Foot for a front or middle leg of a wall-climbing robot, with its peeling cam on the left. Datum: middle of the ankle axis (y), toe toward +x, wall at z = −10.5 mm. Four are needed a year.

- Beneath it, a 3.5 mm thick adhesive pad needs at least 500 mm² of flat sole.
- The shin ends in an eye 4 mm in diameter and 3.5 wide, on a 1 mm wire pin. Its neck keeps that thickness and width up to 4.6 mm from the ankle axis, where a collar 6.5 mm square begins. The shin leans 35° toward the heel and 70° toward the toe, and must be stopped there. A stalled motor presses it on the stops with 180 N·mm.
- The cam's gearmotor has its axis at x = −20, z = 0 and its front at y = 10. The gearbox is 12 × 10 × 9, with a round can of 12 mm, flattened to 10, behind it.
- A sensor of 7 × 6 × 4 mm looks along +y at the cam from x = −24, y = 10.5, with its base at z = 5.9.
- A 3 × 0.8 rubber band pulls up at x = −10. It must stay on when slack, yet be changeable with the pad in place.

The sole gives the outline: a 20 mm round toe centred 5 mm ahead of the ankle, and a 10 mm wide heel running back to x = −27.5. Together they offer about 540 mm². It is 2 mm thick, and the foot is resin-printed standing on it.

Two 7 mm lugs hold the pin, with a 4 mm slot between them for the eye. The stops are buttresses that stand on the sole, 5 mm wide. They reach 4 mm along the shin at the heel and 3 mm at the toe. If all the load sits at their ends, it is 180 / 4 = 45 N and 180 / 3 = 60 N, so they lead it straight down into the sole.

The motor's can passes through a flat-sided bore, and a rectangular pocket grips 7 of the gearbox's 9 mm against turning. The sensor lies in a 0.8 mm recess on the housing's top.

The band goes under a tongue on the rib behind the ankle. A lip leaves a mouth of 0.5 mm, which the 0.8 mm band passes only when stretched thin.

CAD program (FreeCAD, mm):

```python
"""Left round foot."""

import math

import FreeCAD as App
import Part
from FreeCAD import Vector

ANKLE_Z = 10.5  # ankle axis above the wall
ANKLE_TO_HEEL, ANKLE_TO_TOE = 35, 70  # the lower link's lean at the ankle's two stops; the band holds a free foot on the first
MOTOR_W, MOTOR_H = 12, 10
GEARBOX_L, CAN_L, CAP_L = 9, 13.5, 1.5
MOTOR_L = GEARBOX_L + CAN_L + CAP_L
GLUE_GAP = 0.1  # on each side of what is glued into a print or a laser-cut hole
RUN_GAP = 0.25  # between two links
LEAD_IN = 0.3
HOUSING_W = 15
EYE_D, EYE_W = 4, 3.5
SHEET_T, POST_H, BACKING_T, SOLE_T = 1, 1.5, 1, 2
SOLE_BOTTOM = SHEET_T + POST_H + BACKING_T - ANKLE_Z  # heights on a foot count from the ankle axis
SOLE_TOP = SOLE_BOTTOM + SOLE_T
TOE_D, TOE_X, HEEL_W, HEEL_X = 20, 5, 10, -27.5
NECK_R = 4
LUG_D, LUG_W, LUG_BASE_D, LUG_BULGE = 7, 8, 11.5, 0.5
RIB_W, RIB_H = 7, 3.8
HEEL_STOP_L, TOE_STOP_L, STOP_W, STOP_T = 4, 3, 5, 2  # the ankle's stops between the lugs: their reach along the lower link, their width and their thickness at that end
HOOK_Z, HOOK_L, HOOK_SLOT = SOLE_TOP + 2.3, 5, 1.3  # the rib's top is a tongue that the band lies under
HOOK_LIP = 0.8  # it leaves a mouth of 0.5, which the band passes only when it is stretched thin
PIN_HOLE = 1.3
CAM_X, CAM_Z = -20, SOLE_TOP + MOTOR_H / 2
CAM_MOTOR_Y = 10  # the gearbox's face beside the foot's middle
CRADLE_Y0, CRADLE_Y1 = -5, 8
CRADLE_TOP = CAM_Z + MOTOR_H / 2 + 1.7
CAM_GAP = 1.5  # between the gearbox and the cam
IR_W = 7
IR_L = 6
IR_SEAT = 0.8
IR_GAP = 1  # from the lenses to the cam, the distance that the sensor is made for
IR_X, IR_Y = CAM_X - (HOUSING_W - IR_W) / 2, CAM_MOTOR_Y + CAM_GAP - IR_GAP  # flush with the cradle's heel, where it faces the parked cam's lobe


def at(r, angle):
    """A point in the XZ plane, its angle counted from +x toward +z."""
    a = math.radians(angle)
    return Vector(r * math.cos(a), 0, r * math.sin(a))


def extrude_both(wire, width):
    """Extrudes an outline in the XZ plane by half the width to each side."""
    face = Part.Face(wire)
    face.translate(Vector(0, -width / 2, 0))
    return face.extrude(Vector(0, width, 0))


def can_section(gap=0.0):
    """The motor's flat-sided can."""
    r, z = MOTOR_W / 2 + gap, MOTOR_H / 2 + gap
    x = math.sqrt(r**2 - z**2)
    return Part.Face(Part.Wire([
        Part.Arc(Vector(x, 0, -z), Vector(r, 0, 0), Vector(x, 0, z)).toShape(),
        Part.LineSegment(Vector(x, 0, z), Vector(-x, 0, z)).toShape(),
        Part.Arc(Vector(-x, 0, z), Vector(-r, 0, 0), Vector(-x, 0, -z)).toShape(),
        Part.LineSegment(Vector(-x, 0, -z), Vector(x, 0, -z)).toShape(),
    ]))


def gearbox_outline(y, gap):
    """The gearbox's outline across the motor's axis."""
    x, z = MOTOR_W / 2 + gap, MOTOR_H / 2 + gap
    corners = [(-x, -z), (x, -z), (x, z), (-x, z), (-x, -z)]
    return Part.makePolygon([Vector(CAM_X + dx, y, CAM_Z + dz) for dx, dz in corners])


def sole_outline():
    """A sole seen from the wall, the ankle's axis on y and the toe toward +x."""
    toe = Vector(TOE_X, 0, 0)
    neck_y = HEEL_W / 2 + NECK_R
    neck_x = TOE_X - math.sqrt((TOE_D / 2 + NECK_R)**2 - neck_y**2)
    necks = []
    for s in (1, -1):  # each neck's fillet, from the heel to the toe
        centre = Vector(neck_x, s * neck_y, 0)
        to_heel = Vector(0, -s, 0)
        to_toe = (toe - centre).normalize()
        middle = (to_heel + to_toe).normalize()
        necks.append([centre + d * NECK_R for d in (to_heel, middle, to_toe)])
    left, right = necks
    heel = Part.makePolygon([left[0], Vector(HEEL_X, HEEL_W / 2, 0), Vector(HEEL_X, -HEEL_W / 2, 0), right[0]])
    return Part.Face(Part.Wire(heel.Edges + [
        Part.Arc(right[0], right[1], right[2]).toShape(),
        Part.Arc(right[2], Vector(TOE_X + TOE_D / 2, 0, 0), left[2]).toShape(),
        Part.Arc(left[2], left[1], left[0]).toShape(),
    ]))


def swing_room(half, start, end, reach):
    """What a bar of that half-thickness sweeps as it turns about the origin between two angles."""
    fan = [start + (end - start) * k / 4 for k in range(5)]
    first, last = at(half, start - 90), at(half, end + 90)
    sides = Part.makePolygon([first, first + at(reach, start)] + [at(reach + half, a) for a in fan]
                             + [last + at(reach, end), last])
    back = Part.Arc(last, at(half, (start + end) / 2 + 180), first).toShape()
    return Part.Wire(sides.Edges + [back])


wall = CAM_X + HOUSING_W / 2

sole = sole_outline()
sole.translate(Vector(0, 0, SOLE_BOTTOM))
shoe = sole.extrude(Vector(0, 0, SOLE_T))

# the dome under the lugs
rim, crown = Vector(LUG_BASE_D / 2, 0, SOLE_TOP), Vector(LUG_D / 2, 0, -EYE_D / 2 - RUN_GAP)
chord = rim - crown
bulge = (crown + rim) * 0.5 + Vector(-chord.z, 0, chord.x).normalize() * LUG_BULGE
inside = Part.makePolygon([rim, Vector(0, 0, rim.z), Vector(0, 0, crown.z), crown])
dome = Part.Face(Part.Wire([Part.Arc(crown, bulge, rim).toShape()] + inside.Edges))
shoe = shoe.fuse(dome.revolve(Vector(0, 0, 0), Vector(0, 0, 1), 360)).removeSplitter()

rib = Part.makeBox(-CAM_X, RIB_W, RIB_H, Vector(CAM_X, -RIB_W / 2, SOLE_TOP))
shoe = shoe.fuse(rib).removeSplitter()

# each of the ankle's stops is a buttress that stands on the sole
for s, lean, length in ((-1, ANKLE_TO_HEEL, HEEL_STOP_L), (1, ANKLE_TO_TOE, TOE_STOP_L)):
    root, tip, back = [at(s * (EYE_D / 2 + depth), -s * lean) + at(along, 90 - s * lean)
                       for depth, along in ((0, 0), (0, length), (STOP_T, length))]
    buttress = Part.makePolygon([root, tip, back, Vector(back.x, 0, SOLE_TOP), Vector(root.x, 0, SOLE_TOP), root])
    shoe = shoe.fuse(extrude_both(buttress, STOP_W)).removeSplitter()

lug_x = (LUG_D - 2) / 2
lug_z = -math.sqrt((LUG_D / 2)**2 - lug_x**2)
lug_foot = Part.makePolygon([Vector(lug_x, 0, lug_z), Vector(lug_x, 0, SOLE_TOP),
                             Vector(-lug_x, 0, SOLE_TOP), Vector(-lug_x, 0, lug_z)])
lug_head = Part.Arc(Vector(-lug_x, 0, lug_z), Vector(0, 0, LUG_D / 2), Vector(lug_x, 0, lug_z)).toShape()
lugs = extrude_both(Part.Wire(lug_foot.Edges + [lug_head]), LUG_W)
shoe = shoe.fuse(lugs).removeSplitter()
shoe = shoe.cut(Part.makeCylinder(PIN_HOLE / 2, LUG_W + 2, Vector(0, -LUG_W / 2 - 1, 0), Vector(0, 1, 0)))
for s in (1, -1):
    shoe = shoe.cut(Part.makeCone(PIN_HOLE / 2, PIN_HOLE / 2 + LEAD_IN, LEAD_IN,
                                  Vector(0, s * (LUG_W / 2 - LEAD_IN), 0), Vector(0, s, 0)))

eye_room = EYE_W + 2 * RUN_GAP
stops = swing_room(EYE_D / 2, 90 - ANKLE_TO_TOE, 90 + ANKLE_TO_HEEL, LUG_D)  # the slot's ends stop the ankle
shoe = shoe.cut(extrude_both(stops, eye_room))
shoe = shoe.cut(Part.makeCylinder(EYE_D / 2 + RUN_GAP, eye_room, Vector(0, -eye_room / 2, 0), Vector(0, 1, 0)))
shoe = shoe.removeSplitter()

cradle = Part.makeBox(HOUSING_W, CRADLE_Y1 - CRADLE_Y0, CRADLE_TOP - SOLE_BOTTOM,
                      Vector(CAM_X - HOUSING_W / 2, CRADLE_Y0, SOLE_BOTTOM))
top_edges = [e for e in cradle.Edges if e.CenterOfMass.z > CRADLE_TOP - 0.01 and e.BoundBox.YLength > 1]
cradle = cradle.makeFillet(1.5, top_edges)
shoe = shoe.fuse(cradle).removeSplitter()

can = can_section(GLUE_GAP)
can.translate(Vector(CAM_X, CRADLE_Y0 - MOTOR_L / 2, CAM_Z))
shoe = shoe.cut(can.extrude(Vector(0, MOTOR_L, 0)))

shoulder = CAM_MOTOR_Y - GEARBOX_L  # the gearbox's back plate seats here
pocket = Part.Face(gearbox_outline(shoulder, GLUE_GAP)).extrude(Vector(0, CRADLE_Y1 - shoulder, 0))
shoe = shoe.cut(pocket)
mouth = Part.makeLoft([gearbox_outline(CRADLE_Y1, GLUE_GAP + LEAD_IN),
                       gearbox_outline(CRADLE_Y1 - LEAD_IN, GLUE_GAP)], True, True)
shoe = shoe.cut(mouth)

ir_w = IR_W + 2 * GLUE_GAP
shoe = shoe.cut(Part.makeBox(ir_w, IR_L, IR_SEAT, Vector(IR_X - ir_w / 2, IR_Y - IR_L, CRADLE_TOP - IR_SEAT)))

hook_x = wall + HOOK_L
hook = [
    (wall, HOOK_Z - HOOK_SLOT),
    (hook_x + HOOK_SLOT, HOOK_Z - HOOK_SLOT),
    (hook_x + HOOK_SLOT, HOOK_Z + RIB_H),
    (hook_x, HOOK_Z + RIB_H),
    (hook_x, HOOK_Z - HOOK_LIP),
    (hook_x - HOOK_LIP, HOOK_Z - HOOK_LIP),
    (hook_x - HOOK_LIP, HOOK_Z),
    (wall, HOOK_Z),
    (wall, HOOK_Z - HOOK_SLOT),
]
shoe = shoe.cut(extrude_both(Part.makePolygon([Vector(x, 0, z) for x, z in hook]), RIB_W))

result = shoe.removeSplitter()
Part.show(result)
```
